Three of these feet hold a surveying instrument down in its levelling base. Zero is the seat plane between the two; up is positive.

**Above:** an aluminium plate with an M4 hole, tapped 7.5 mm deep.

**Below:** the foot drops through a 10.3 mm hole in the seat, 3.2 mm deep, then through a steel clamp ring 2 mm thick. The ring has a 10.8 mm hole that runs into a 6.5 mm slot. Turning the ring moves the slot 5.3 mm across the foot. Open, the ring's underside lies at −5.8. Locked, it must be lifted to −5.5, and a spring then pulls all three feet down with 200 N together. Room ends at −13.

Users drop the instrument in by feel, thousands of times, in wet and grit. 9,000 feet a year.

Each foot takes 67 N and rubs on a steel ring in the wet, so it is turned from stainless steel 303.

A 10 mm collar reaches down to −3.2 and locates in the seat's hole. Below it is a neck of 6 mm, 2.3 mm high, where the 2 mm ring turns with 0.25 mm at each side of its slot. The head under the neck is again 10 mm, so it passes the ring's 10.8 mm hole.

The head's shoulder is a cone of 28°, 0.75 mm high. The open ring lies 0.3 mm too low, meets this cone and climbs onto the narrow flat at −5.5. A square shoulder would block it. A 1.2 mm chamfer at the lower end finds the hole.

The M4 stud has a 3.1 mm undercut, so the collar seats flat; the stress there is 67/7.5, about 9 MPa. A slot in the lower end takes a screwdriver.

The part in CadQuery (millimetres):

```python
"""Instrument foot."""

import cadquery as cq

SEAT_Z = 48.5
RING_Z = 43
RING_T = 2
RING_PLAY = 0.3
FOOT_D = 10
FOOT_NECK = 6
DRIVER_SLOT = (1.5, 0.8)  # width and depth

NECK = SEAT_Z - RING_Z
INSTRUMENT_FOOT = [
    (0, -NECK - 3.5),
    (FOOT_D / 2 - 1.2, -NECK - 3.5),
    (FOOT_D / 2, -NECK - 3.5 + 1.2),
    (FOOT_D / 2, -NECK - 0.75),
    (3.6, -NECK),
    (FOOT_NECK / 2, -NECK),
    (FOOT_NECK / 2, RING_T + RING_PLAY - NECK),
    (FOOT_D / 2, RING_T + RING_PLAY - NECK),
    (FOOT_D / 2, 0),
    (1.55, 0),
    (1.55, 1.2),
    (2, 1.2),
    (2, 6.3 - 0.4),
    (2 - 0.4, 6.3),
    (0, 6.3),
]  # the clamp ring rides up its cone of 28 degrees
z = INSTRUMENT_FOOT[0][1]

piece = cq.Workplane("XZ").polyline(INSTRUMENT_FOOT).close().revolve(360, (0, 0, 0), (0, 1, 0))

# A slot across the end face at z
driver_slot = cq.Workplane("XY", origin=(0, 0, z)).rect(60, DRIVER_SLOT[0]).extrude(DRIVER_SLOT[1])

result = piece.cut(driver_slot)
```
